Spinning at 3,400 rpm, clockwise from above, this part must give at least 10 m of head at shut-off and take no more than 373 W at any flow, in water-based coolant with fine grit. It goes on a 12 mm shaft end that runs 21 mm down from a 17 mm shoulder, with two flats 10 mm apart starting 3 mm down, and is clamped by an M5 screw and an 18 mm washer against up to four 0.25 mm shims; starting torque is 3.1 N m. Flat walls lie level with the shoulder and 23.2 mm below it, each with a 33 mm inlet round the axis, the chamber is 46 mm in radius, and side load can shift the impeller 0.7 mm and tilt its rim 0.17 mm; we need 3,000 a year.

With an inlet on each side, the natural form is a central web with vanes both ways. Three vanes a side sweep back at 14°, and the two sets are staggered.

At 86 mm the tip speed is 15.3 m/s, and half of u²/g gives 12 m. The estimated power at open discharge is 365 W, so there is no room for a larger diameter. Its 22 mm height leaves 1.2 mm for both vane gaps, and the hub always stands past the shaft's end, so the washer clamps it.

Glass-filled polypropylene doesn't rust and can be moulded complete. The mould parts in the 3 mm web, and vanes thin from 2.5 to 2.1 mm towards their free edges. The moulded flats see about 25 MPa at starting torque. The bore is round for its top 3.5 mm, so the impeller can't seat upside down.

The part in CadQuery (millimetres):

```python
"""Impeller. The origin is the middle of the web, 11 mm below the hub's top; +Z points up the shaft, toward its shoulder."""

import math
import cadquery as cq

IMPELLER_D, IMPELLER_H, HUB_D, WEB_T = 86, 22, 19, 3  # takes 365 W at open discharge
VANES, VANE_T, VANE_ANGLE, VANE_START = 3, 2.6, 14, 14.5  # logarithmic spirals
ROOT_R = VANE_T / 2  # vanes and hub blend into the web
END_D = 12
FLAT, FLAT_START, IMPELLER_FIT = 5, 3, 0.08  # the drive flats' distance from the axis and the impeller's shoulder; the push fit at its hub's waist


def polar(radius, angle):
    return radius * math.cos(math.radians(angle)), radius * math.sin(math.radians(angle))


def vane(way):
    """A swept-back vane on the upper (1) or lower (-1) side of the web, thinning toward its free edge."""
    growth = (IMPELLER_D / 2 - 2) / VANE_START
    wrap = math.degrees(math.log(growth) / math.tan(math.radians(VANE_ANGLE)))
    camber = [(VANE_START * growth ** (k / 12), wrap * k / 12) for k in range(13)]
    sections = []
    for z, thickness in ((0, VANE_T), (way * IMPELLER_H / 2, VANE_T - 0.4)):
        back = cq.Edge.makeSpline([cq.Vector(*polar(r - thickness / 2, angle), z) for r, angle in camber])
        front = cq.Edge.makeSpline([cq.Vector(*polar(r + thickness / 2, angle), z) for r, angle in camber])
        tip = cq.Edge.makeTangentArc(back.endPoint(), back.tangentAt(1), front.endPoint())
        nose = cq.Edge.makeTangentArc(back.startPoint(), back.tangentAt(0) * -1, front.startPoint())
        sections.append(cq.Wire.assembleEdges([back, tip, front, nose]))
    return cq.Solid.makeLoft(sections)


impeller = cq.Workplane("XY").cylinder(WEB_T, IMPELLER_D / 2 + 2 * ROOT_R)
impeller = impeller.union(cq.Workplane("XY").circle(HUB_D / 2).extrude(IMPELLER_H / 2, both=True, taper=1))
for way in (-1, 1):  # each side faces an inlet; the two sets are staggered
    blade = vane(way)
    for k in range(VANES):
        impeller = impeller.union(
            cq.Workplane(obj=blade.rotate((0, 0, 0), (0, 0, 1), way * 90 / VANES + k * 360 / VANES))
        )

roots = [e for face in impeller.faces("|Z").vals() for root in face.innerWires() for e in root.Edges()]
impeller = impeller.newObject(roots).fillet(ROOT_R)

# the blends run out at the drafted rim
impeller = impeller.intersect(cq.Workplane("XY").circle(IMPELLER_D / 2).extrude(IMPELLER_H, both=True, taper=3))

bore = (
    cq.Sketch()
    .circle((END_D - IMPELLER_FIT) / 2)
    .rect(2 * FLAT - IMPELLER_FIT, END_D, mode="i")
)
impeller = impeller.cut(cq.Workplane("XY").placeSketch(bore).extrude(IMPELLER_H / 2, both=True, taper=-0.5))

# round at the top, so that it won't seat upside down
socket = cq.Solid.makeCone(
    END_D / 2 + 0.05,
    END_D / 2 + 0.15,
    FLAT_START + 0.5,
    cq.Vector(0, 0, IMPELLER_H / 2 - FLAT_START - 0.5),
)
impeller = impeller.cut(cq.Workplane(obj=socket))

result = impeller
```
